Each foot switch of a self-balancing board has a silicone dome that must be held up against a flat, downward-facing seat in the frame. Design the piece that holds it. Take the dome's axis and that seat as datum.

The dome's flange is 28 mm across and 1.5 mm thick, and should be squeezed by 0.2 mm. Inside a radius of 10.4 mm the skirt must fold freely, and a flag 5 mm wide travels down through the middle. The flange has two opposite notches, 6.7 mm wide, that begin 12.2 mm from the axis; they must stop the dome from turning, as the flag has to stay in line with its sensor. In line with the notches, 17 mm from the axis, the frame has two holes for 2.9 mm tapping screws. The frame's face round these holes is level with the seat, which has an opening 24 mm across.

The dome pushes down with less than 20 N. There are 7 mm free below the seat. We use 240,000 a year.

The dome's own force is small, so the work here is to set the squeeze and the angle. A 2 mm thick ABS ring, 30 mm outside and 21 mm inside, bears on the flange and leaves the skirt and flag free. Two arms carry 3.2 mm screw holes at 17 mm.

On each arm a lug rises 1.3 mm through the flange's notch and bottoms on the frame. The screws then clamp plastic against metal, and beside the lugs the silicone is pressed from 1.5 to 1.3 mm, however hard they are driven. Midway between the lugs a plain ring would miss this: silicone of about 2 MPa, squeezed by 0.2 mm, pushes back with about 1 N per millimetre of ring, some 70 N in all, and a 2 mm ring bows until only about 0.05 mm of squeeze is left. The dome's push can take most of that. So the ring has a collar on its underside, 21 mm inside, 27 mm outside and 3 mm deep, which just clears the screws' heads. It keeps about 0.16 mm of the 0.2 mm midway. There the silicone still presses with 0.8 N per millimetre, against the 0.3 N per millimetre that the dome's 20 N can take. The lugs are 6.6 mm wide in notches of 6.7 mm, so they also key the dome against turning.

Ring and lugs are cut into one half of the mould and the collar into the other, so a simple two-part mould does without slides. With collar, ring and lugs the piece is 6.3 mm high, which leaves 0.7 mm of the free room.

The part in FreeCAD (millimetres):

```python
"""Dome retainer. A ring that clamps the dome's flange; its two lugs key the dome and bottom on the frame.

The ring's underside lies on z = 0, with a stiffening collar below it, and the frame's seat at z = 3.3.
"""

import math

import FreeCAD as App
import Part
from FreeCAD import Vector

DOME_FLANGE = 1.5
RETAINER_ARM = 17
RETAINER_T = 2
LUG_R = 12.3
COLLAR_R, COLLAR_H = 13.5, 3  # keeps the ring from bowing between its screws

# the ring and its two arms
slot = Part.Wire([
    Part.LineSegment(Vector(-RETAINER_ARM, -3.5, 0), Vector(RETAINER_ARM, -3.5, 0)).toShape(),
    Part.Arc(Vector(RETAINER_ARM, -3.5, 0), Vector(RETAINER_ARM + 3.5, 0, 0), Vector(RETAINER_ARM, 3.5, 0)).toShape(),
    Part.LineSegment(Vector(RETAINER_ARM, 3.5, 0), Vector(-RETAINER_ARM, 3.5, 0)).toShape(),
    Part.Arc(Vector(-RETAINER_ARM, 3.5, 0), Vector(-RETAINER_ARM - 3.5, 0, 0), Vector(-RETAINER_ARM, -3.5, 0)).toShape(),
])
arms = Part.Face(slot).extrude(Vector(0, 0, RETAINER_T))
ring = Part.makeCylinder(15, RETAINER_T).fuse(arms)
ring = ring.cut(Part.makeCylinder(10.5, RETAINER_T))

# the collar, with draft toward its lower edge
profile = Part.makePolygon([
    Vector(10.5, 0, 0),
    Vector(10.6, 0, -COLLAR_H),
    Vector(COLLAR_R - 0.1, 0, -COLLAR_H),
    Vector(COLLAR_R, 0, 0),
    Vector(10.5, 0, 0),
])
collar = Part.Face(profile).revolve(Vector(0, 0, 0), Vector(0, 0, 1), 360)


def lug_outline(inset, z):
    x, r = LUG_R + inset, 3.3 - inset
    return Part.Wire([
        Part.LineSegment(Vector(x, r, z), Vector(x, -r, z)).toShape(),
        Part.LineSegment(Vector(x, -r, z), Vector(RETAINER_ARM, -r, z)).toShape(),
        Part.Arc(Vector(RETAINER_ARM, -r, z), Vector(RETAINER_ARM + r, 0, z), Vector(RETAINER_ARM, r, z)).toShape(),
        Part.LineSegment(Vector(RETAINER_ARM, r, z), Vector(x, r, z)).toShape(),
    ])


# the lugs, with 2 degrees of draft
lug_h = DOME_FLANGE - 0.2
lug = Part.makeLoft([
    lug_outline(0, RETAINER_T),
    lug_outline(lug_h * math.tan(math.radians(2)), RETAINER_T + lug_h),
], True, True)
other_lug = lug.rotated(Vector(0, 0, 0), Vector(0, 0, 1), 180)

part = ring.multiFuse([collar, lug, other_lug]).removeSplitter()

for x in (-RETAINER_ARM, RETAINER_ARM):
    part = part.cut(Part.makeCylinder(1.6, 10, Vector(x, 0, -4)))

result = part
Part.show(result)
```
